Torque for a robot's tool flange travels down the forearm on a long thin shaft inside a tubular one. Measure from the rear end of the rear gear's hub, x = 0. The shaft runs in two bronze bushes that measure 10.00 once fitted, at x = 17 to 29 and 500 to 512; between them the tube's bore is 12. Just inside each bush a rubber lip seal in the tube runs on the shaft, at x = 29.5 to 32.5 and 496.5 to 499.5. A gear hub sits at each end, fixed by a 3 mm cross pin, at x = 4.5 and at 517. The front hub ends at x = 529, and the shaft may stand out there by up to 2 mm. Both hubs are bored to suit the shaft. Peak torque 3.75 Nm either way, up to 1,250 rpm, oil at both ends. One gear must be fitted before the shaft is pushed through. Yearly need: 3,000.

A plain rod without steps can be pushed through both bushes from one end, so the shaft keeps one diameter over its whole 530 mm, but for a chamfer at each end. It is sawn from ground 42CrMo4 bar and ground centreless to 9.96. That leaves 0.04 of play in the 10.00 bushes, and the hubs are bored to the same 9.96.

The weakest sections are the two 3 mm pin holes. With the hole taken off, about 144 mm³ of torsional section is left, so 3.75 Nm gives 26 MPa. The steel has ample reserve even with the stress peak at the hole's edge.

Stiffness matters more. Over the 512 mm between the pins the shaft winds up by 3,750 x 512 / (80,000 x 966) = 0.025 rad, or 1.4°, at peak torque. Solid bar is the stiffest that fits the bushes.

Both holes are drilled and reamed in one jig, square through the axis and in line with each other.

Sharp ends and sharp hole mouths would cut the seals' lips as the shaft is pushed through. Each end therefore has a chamfer 2 mm long at 20° to the axis, down to 8.5 across, and the holes' edges are rounded by 0.2 and polished.

The chamfer makes up for at most 0.7 mm off centre. In a tube that lies level, the shaft's long free end would sag onto the 12 bore and meet the far seal 1 mm too low, so the tube stands upright while the shaft goes in.

The part in FreeCAD (millimetres):

```python
"""Inner shaft, drawn along Z towards the front. The brief's x = 0 lies at Z = 124."""

import FreeCAD as App
import Part
from FreeCAD import Vector

FORE = Vector(1, 0, 0)
LEFT = Vector(0, 1, 0)
UP = Vector(0, 0, 1)
FOREARM = 795
SLIP = 0.04
INNER_SEAT = 10 - SLIP  # the bushes measure 10 once fitted
INNER_PIN = 128.5
LEAD_LONG, LEAD_TIP, MOUTH_EDGE = 2, 8.5, 0.2  # chamfered ends, 20 degrees to the axis, and rounded hole mouths spare the seals' lips
CROSS_AT = (-125, 0)
TWIST_PIN = 29  # from the twist bevel's apex to its pin


def cross_hole(diameter, height, across):
    hole = Part.makeCylinder(diameter / 2, across + 2)
    hole.Placement = App.Placement(Vector(-across / 2 - 1, 0, height), App.Rotation(LEFT, UP, FORE, "ZXY"))
    return hole


APEX = FOREARM + CROSS_AT[0]
INNER_PINS = (INNER_PIN, APEX - TWIST_PIN)

start, end = 124, 654
radius = INNER_SEAT / 2
outline = [(0, start), (LEAD_TIP / 2, start), (radius, start + LEAD_LONG),
           (radius, end - LEAD_LONG), (LEAD_TIP / 2, end), (0, end)]

# drawn on the YZ plane so that the surface's seam misses the holes
points = [Vector(0, r, z) for r, z in outline]
profile = Part.Face(Part.makePolygon(points + points[:1]))
solid = profile.revolve(Vector(0, 0, 0), UP, 360)

for z in INNER_PINS:
    solid = solid.cut(cross_hole(3, z, 10))

mouths = [e for e in solid.Edges if isinstance(e.Curve, Part.BSplineCurve)]  # only the holes' mouths are such curves
result = solid.makeFillet(MOUTH_EDGE, mouths)
Part.show(result)
```
